- Holds the lower and top plates of a quadcopter apart at nose and tail.
- The plates' facing surfaces are 37.5 mm apart.
- An M3 screw enters each end on the post's axis and reaches 5.5 mm past the plate.
- On the two tail posts, soft plastic sleeves with 5 mm bores slide on from above and carry antennas.
- In a hard pull-up the payload presses the top plate down with 53 N; assume one post takes it all.
- Outdoors, dry weather; screws are undone for repairs.
- Four per craft, 20,000 a year.

The plates fix the length at 37.5 mm, and the sleeves fix the diameter at 5 mm. What remains is the material and how the threads are made.

An M3 thread leaves a wall of only 1 mm in a 5 mm post. In 6061-T6 that is ample: 53 N on the 12.6 mm² ring is 4 MPa. Aluminium also keeps its thread through repeated repairs, where a plastic post would wear.

Each end is threaded 8 mm deep, so the screw's 5.5 mm cannot bottom. The core drill goes 2 mm deeper to give the tap room. The middle 17.5 mm stays solid, which keeps each tapped hole short.

The post is turned from 5 mm bar. A 0.2 mm chamfer at both ends takes off the burr and helps the sleeves start.

The model, in FreeCAD:

```python
"""End post."""

import FreeCAD as App
import Part
from FreeCAD import Vector

PLATE_T = 2.5
ARM_T = 5
POST_D, POST_L = 5, 30
POST_THREAD = 8
END_POST_L = POST_L + ARM_T + PLATE_T
length = END_POST_L

post = Part.makeCylinder(POST_D / 2, length)
post = post.makeChamfer(0.2, [e for e in post.Edges if isinstance(e.Curve, Part.Circle)])
for end, inward in (
    (Vector(0, 0, length), Vector(0, 0, -1)),
    (Vector(0, 0, 0), Vector(0, 0, 1)),
):
    post = post.cut(Part.makeCylinder(1.5, POST_THREAD, end, inward))
    post = post.cut(Part.makeCylinder(1.25, POST_THREAD + 2, end, inward))

result = post
Part.show(result)
```
